This piece passes a sprue's touch to an inductive switch. It swings in a slit in a gripper finger; positions are from its hinge pin, ahead to the tip.

- Slit 2.9 mm wide, its floor 3.4 mm to the far side up to 5 mm ahead, then 2.7 mm; from 13.2 mm ahead it is open through to the switch; hinge pin 3 mm; stop pin 2.5 mm, 25 mm ahead and 0.3 mm to the sprue's side.
- The tooth line lies 3.35 mm to the sprue's side and ends 27 mm ahead. Sprues touch it ahead of the hinge; the teeth must take the grip.
- Closed empty, the other finger's teeth stand 2.07 mm off at the tip and must not touch.
- The switch's 4 mm face lies 19.9 mm ahead and 6.4 mm to the far side, falling 6.5° toward the tip. It is on below 0.5 mm and off above 1.1 mm, and can be set 1.4 mm either way along the finger.
- A 2 mm return spring pushes with 1.9 N, 11 mm ahead, from 5.7 mm on the far side.
- Moist air; 1,500 a year.

The switch sees magnetic steel best, and the air is moist, so the feeler is 430 stainless. A flat blade is simply laser cut; the two holes are drilled for accuracy. At 2.66 mm thick it has 0.24 mm of play in the slit.

Its edge rises from the tooth line at the hinge to 1.5 mm proud at the tip. That leaves over 0.5 mm to the other finger on an empty stroke. A sprue presses it level, a turn of atan(1.5 / 27.5) = 3.1°.

The flag on its back is cut to lie parallel to the switch at that moment, 0.3 mm away. Released, it is 1.3 mm away. It is 8 mm long, so the face stays covered at every setting.

The stop hole is 4 mm on a 2.5 mm pin, which allows 3.4°. The last 0.3° leaves the grip to the teeth. A shallow notch, 2.4 mm wide, keeps the spring in place.

CAD program (FreeCAD, mm):

```python
"""Feeler, drawn about its hinge pin: X runs ahead to the tip, and the sprue's side is -Y.

The HINGE, STOP and FEELER positions below are from the pivot of the sensing jaw, whose finger carries the feeler.
That pivot lies 15 mm behind the hinge pin and 6.9 mm to its far side.
"""

import FreeCAD as App
import Part
from FreeCAD import Vector
from math import asin, atan, cos, degrees, dist, radians, sin

EDGE_BREAK = 0.3
PIVOT_Y = 11
CLOSED_GAP = 1.5  # between the teeth of parallel fingers
NECK = 3.5
HINGE_X, HINGE_Y = 15, -6.9
STOP_X, STOP_Y = 40, -7.2
STOP_PIN_D = 2.5
BACK_ANGLE = 6.5
NOTCH_FROM = 31
NOTCH_TO = 39.3
SCREW_X = 22.5
FEELER_T, FEELER_TIP, FEELER_PROUD, FEELER_TIP_W, FEELER_R = 2.66, 42.5, 1.5, 8, 0.6
FEELER_ROOT, FEELER_ROOT_W, FEELER_WAIST_Y = 12, 6.4, -5.5
FLAG_L, FLAG_RAMP, FLAG_GAP = 8, 1, 0.3
FEELER_EYE_D, FEELER_STOP_D = 3.1, 4  # the stop lies a little beyond level, so that the teeth take the grip
FEELER_SEAT_X = 26
FEELER_SEAT_Y = -1.2
FEELER_NOTCH_W = 2.4
FEELER_SPRING = dict(wire=0.3, outer=2, active_coils=9, free_length=6.2, fitted_length=5)


def turned(x, y, angle):
    a = radians(angle)
    return x * cos(a) - y * sin(a), x * sin(a) + y * cos(a)


def on_back(x, y):
    """A point of the sensing jaw, measured along and away from the back of its finger."""
    x, y = turned(x, y, -BACK_ANGLE)
    return x, y + NECK


CREST = PIVOT_Y - CLOSED_GAP / 2
HINGE = (HINGE_X, HINGE_Y)
STOP = (STOP_X, STOP_Y)
FEELER_SWING = 2 * degrees(asin((FEELER_STOP_D - STOP_PIN_D) / 2 / dist(HINGE, STOP)))
FEELER_LEVEL = degrees(atan(FEELER_PROUD / (FEELER_TIP - HINGE_X)))
FEELER_STOP_AT = turned(STOP_X - HINGE_X, STOP_Y - HINGE_Y, -FEELER_SWING / 2)
FEELER_NOTCH_Y = FEELER_SEAT_Y - FEELER_SPRING["fitted_length"]
FACE_X = (NOTCH_FROM + NOTCH_TO) / 2


def corners(plate, *points):
    """The upright edges of a plate, centred on Z = 0, that lie at these points."""
    return [e for e in plate.Edges if any(e.CenterOfMass.distanceToPoint(Vector(*p, 0)) < 0.001 for p in points)]


def feeler_blank():
    """The released feeler, about its hinge."""
    def from_hinge(x, y):
        return x - HINGE_X, y - HINGE_Y

    nose = from_hinge(FEELER_TIP, -CREST - FEELER_PROUD)
    across_tip = turned(0, FEELER_TIP_W, -BACK_ANGLE)
    tip = [nose, (nose[0] + across_tip[0], nose[1] + across_tip[1])]
    flag = [turned(*from_hinge(*on_back(FACE_X + end * FLAG_L / 2, -FLAG_GAP)), -FEELER_LEVEL) for end in (1, -1)]
    flag_foot = (flag[0][0] + FLAG_RAMP, tip[1][1])
    waist = [(flag[1][0] - FLAG_RAMP, FEELER_WAIST_Y - HINGE_Y), from_hinge(SCREW_X, FEELER_WAIST_Y), from_hinge(HINGE_X, FEELER_ROOT_W - CREST)]
    root = [from_hinge(FEELER_ROOT, FEELER_ROOT_W - CREST), from_hinge(FEELER_ROOT, -CREST)]
    outline = [*root, from_hinge(HINGE_X, -CREST), *tip, flag_foot, *flag, *waist]
    wire = Part.makePolygon([Vector(x, y, -FEELER_T / 2) for x, y in outline + outline[:1]])
    blank = Part.Face(wire).extrude(Vector(0, 0, FEELER_T))
    blank = blank.makeFillet(FEELER_R, corners(blank, *root, *tip, flag_foot, *flag, waist[0]))
    x, y = from_hinge(FEELER_SEAT_X, FEELER_NOTCH_Y)
    notch = Part.makeBox(FEELER_NOTCH_W, FEELER_ROOT_W, 2 * FEELER_T, Vector(x - FEELER_NOTCH_W / 2, y, -FEELER_T))
    return blank.cut(notch)


eye = Part.makeCylinder(FEELER_EYE_D / 2, 2 * FEELER_T, Vector(0, 0, -FEELER_T))
countersink = Part.makeCone(FEELER_EYE_D / 2, FEELER_EYE_D / 2 + EDGE_BREAK, EDGE_BREAK, Vector(0, 0, FEELER_T / 2 - EDGE_BREAK))
stop = Part.makeCylinder(FEELER_STOP_D / 2, 2 * FEELER_T, Vector(*FEELER_STOP_AT, -FEELER_T))
feeler = feeler_blank().cut(eye).cut(countersink).cut(stop)

result = feeler
Part.show(result)
```
